Above the upper thrust bearing of a ball screw, this part shuts the bearing in and carries a rubber-like buffer for the nut's end stop. It sits in a 94 mm recess of an aluminium block. From the recess floor as datum, the bearing's hole is 73.5 mm wide at its mouth, the bearing ends 1 mm below, and four M4 threads lie on an 82 mm circle. The 40 mm screw turns through the middle. The buffer is a polyurethane ring, 62 outside, 44 bore and 15 thick. When it is fully crushed, the nut's bolt heads come down to 10 mm above the datum, between radii 32 and 46 mm. An emergency stop presses on the buffer with 52 kN. Greased surroundings; 300 a year.

The buffer presses inside the edge of the bearing's hole, so the ring is bent like a dish. The moment is 52,000 x 10.3 / 2π = 85 N m. Fully yielded at 305 MPa, C45 carries about 115 N m through the screw holes. The bore's edge may yield slightly in the hardest stop, which I accept for an emergency.

It is turned from bar and blackened. The thickness is 9 mm, 1 mm below the bolt heads. The four screw heads are sunk 4.4 mm, so they don't stand proud.

A collar of 44.6 mm, 3 mm high, holds the buffer by 0.6 mm of stretch, without glue and without a rim round its outside. The bore is 42 mm, 1 mm clear of the screw all round. The outside is 93.9 mm, an easy fit in the recess.

The model, in CadQuery:

```python
"""Bearing retainer. It closes the upper bearing in and carries the rear buffer, which is stretched over its collar; it takes the buffer's force in a stop, but no working thrust."""

import cadquery as cq

LEAD_IN = 0.8  # chamfer at the lower outside edge
PILOT_PLAY = 0.1
CLEAR = {4: 4.5, 5: 5.5, 6: 6.6, 8: 9}
COUNTERBORE = {4: 8, 6: 11, 8: 14}
REAR_BUFFER = (62, 44, 15)
BUFFER_GRIP, BUFFER_SEAT = 0.6, 3  # interference and depth of a buffer's seat
WELL_D = 94  # the recess in the block, with room for the buffer to bulge and for the nut's flange
SCREW_WAY = 42
RETAINER_T = 9
RETAINER_PCD = 82
RETAINER_SCREW = 4
RETAINER_SINK = 4.4

outside, collar, top = WELL_D - PILOT_PLAY, REAR_BUFFER[1] + BUFFER_GRIP, RETAINER_T + BUFFER_SEAT

flange = (
    cq.Workplane("XY")
    .circle(outside / 2)
    .extrude(RETAINER_T)
    .edges("<Z")
    .chamfer(LEAD_IN)
    .edges(">Z")
    .chamfer(0.5)
)
buffer_seat = cq.Workplane("XY").circle(collar / 2).extrude(top).edges(">Z").chamfer(0.5)

retainer = (
    flange.union(buffer_seat)
    .faces(">Z")
    .workplane(origin=(0, 0, top))
    .hole(SCREW_WAY)
    .faces(">Z")
    .workplane(offset=-BUFFER_SEAT, origin=(0, 0, top))
    .polarArray(RETAINER_PCD / 2, 45, 360, 4)
    .cboreHole(CLEAR[RETAINER_SCREW], COUNTERBORE[RETAINER_SCREW], RETAINER_SINK)
)

result = retainer
```
